Inside a patrol robot's body, a tray with the computers rests on four rubber mounts, two on each side. On each side stands a welded steel frame with two upright posts of 30 x 30 mm box section. This part bridges the posts and carries two of the mounts.

- Clear distance between the posts: 245 mm.
- Mounts: M5 studs, 8 mm long, entering from above at 100 mm to each side of the middle. Each mount is 20 mm across.
- Load: a loaded tray of about 4 kg on four mounts, with jolts of 5 g, so 50 N a mount.
- Cables pass close beside it at a lower level; screw ends must not reach them.
- Dry room, 80 pieces a year.

With 50 N at each mount, 22.5 mm from the posts, strength is no issue; the thread is. I saw the piece from S235 flat bar, 30 x 6 mm and 245 mm long, and weld it between the posts.

A thickness of 6 mm gives the M5 studs seven turns of thread. The 8 mm stud then stands out only 2 mm below, well short of the cables, and no nut is needed. The width equals that of the posts, so the bar lies flush with them on both sides and leaves 5 mm on either side of each 20 mm mount.

Both threads are tapped before welding, as they lie in one short piece and the rubber mounts forgive a small shift. The bar also ties the posts together.

CAD program (CadQuery, mm):

```python
"""Tray bar."""

import cadquery as cq


def four(x, y):
    return [(-x, -y), (x, -y), (x, y), (-x, y)]


def about(centre, points):
    return [(centre[0] + u, centre[1] + v) for u, v in points]


MAST_X = 185
MAST_Y = -5
LIDAR_Y = 270
PLATE_SCREWS = four(48, 48)
LADDER_X = MAST_X - PLATE_SCREWS[2][0]  # the posts stand this far to each side of the robot's middle
POST_W = 30
POST_Y = (MAST_Y, LIDAR_Y)
TRAY_BAR_T = 6
TRAY_Y = (MAST_Y + LIDAR_Y) / 2
TRAY_MOUNTS = about((0, TRAY_Y), four(LADDER_X, 100))

SHELF_BAR_L, SHELF_BAR_HOLES = POST_Y[1] - POST_Y[0] - POST_W, [(0, y - TRAY_Y) for _, y in TRAY_MOUNTS[1:3]]

result = (
    cq.Workplane("XY")
    .box(POST_W, SHELF_BAR_L, TRAY_BAR_T, centered=(True, True, False))
    .faces(">Z")
    .workplane(origin=(0, 0, 0))
    .pushPoints(SHELF_BAR_HOLES)
    .hole(5)
)
```
